A 13.56 MHz vacuum capacitor, built 300 times a year with one of these in each, needs a tubular wall that insulates 30 kV peak between its two ends and keeps the vacuum for life. Measured up from the lower end face, copper cans stand on the faces at 0 and 117 mm, each with a foot 161 mm inside and 164 mm outside, and the two must line up within 0.05 mm; the electrodes inside reach 140 mm across, and over each end stretches a silicone guard ring, 170.5 mm inside as moulded, which covers 10 mm and has an inner bead of 2 mm radius 6 mm from the face. Air presses the ends together with 2,060 N, the empty body is baked at 400 °C, and in service it sees 5 to 80 °C and knocks.

The wall must insulate, stay gas-tight and survive a 400 °C bake, so I choose alumina, pressed, turned green and fired. Its ends are metallised so that the copper feet can be brazed on.

- **Diameters:** 174 mm outside stretches the guard rings by 174 / 170.5 − 1 = 2%. A 154 mm bore leaves 7 mm to the electrodes and a 10 mm wall.
- **Voltage:** 97 mm stays bare between the guard rings, so the mean field outside is 30 / 97 = 0.31 kV/mm.
- **Load:** each foot covers π × 162.5 × 1.5 = 766 mm², so the air's load presses with 2.7 MPa.
- **Pilots:** a 160.9 mm pilot, 1.5 mm high, enters each foot with 0.1 mm of play. Both pilots and end faces are ground in one holding, which keeps the pilots in line, but not yet the cans: the play lets each sit 0.05 mm off centre, so the two can be 0.1 mm out of line, and at brazing heat the copper outgrows the alumina by over 1 mm. A centring jig must therefore hold both cans in line within 0.05 mm while they are brazed.
- **Grooves:** half-round grooves of 2 mm radius take the beads. They are turned before firing, while the material is soft.
- **Edges:** 1 mm chamfers remove the outer corners that would chip.

The part in CadQuery (millimetres):

```python
"""Insulator."""

import cadquery as cq

BRAZE_PLAY = 0.1
BREAK = 0.5
CERAMIC_D = 174
CERAMIC_H = 117
CERAMIC_BORE, PILOT_H = 154, 1.5  # a ground pilot at each end enters its can's foot
CAN_SEAT = 161
BEAD_R, BEAD_H = 2, 6  # a bead in the ring lies in a groove of the ceramic, and holds when heat slackens the grip
FLANGE_D = CAN_SEAT - BRAZE_PLAY


def ring(outer, inner, z, height):
    """Extrudes a ring upward from z."""
    return cq.Workplane("XY", origin=(0, 0, z)).circle(outer / 2).circle(inner / 2).extrude(height)


stock = 0

low, high, pilot = -stock, CERAMIC_H + stock, FLANGE_D + 2 * stock
grooves = (
    cq.Workplane("XZ")
    .pushPoints([(CERAMIC_D / 2, BEAD_H), (CERAMIC_D / 2, CERAMIC_H - BEAD_H)])
    .circle(BEAD_R)
    .revolve(360, (0, 0, 0), (0, 1, 0))
)

result = (
    ring(CERAMIC_D, CERAMIC_BORE, low, high - low)
    .union(ring(pilot, CERAMIC_BORE, -PILOT_H, CERAMIC_H + 2 * PILOT_H))
    .edges(cq.selectors.RadiusNthSelector(-1))
    .chamfer(2 * BREAK)
    .faces("<Z or >Z")
    .edges()
    .chamfer(BREAK)
    .cut(grooves)
)
```
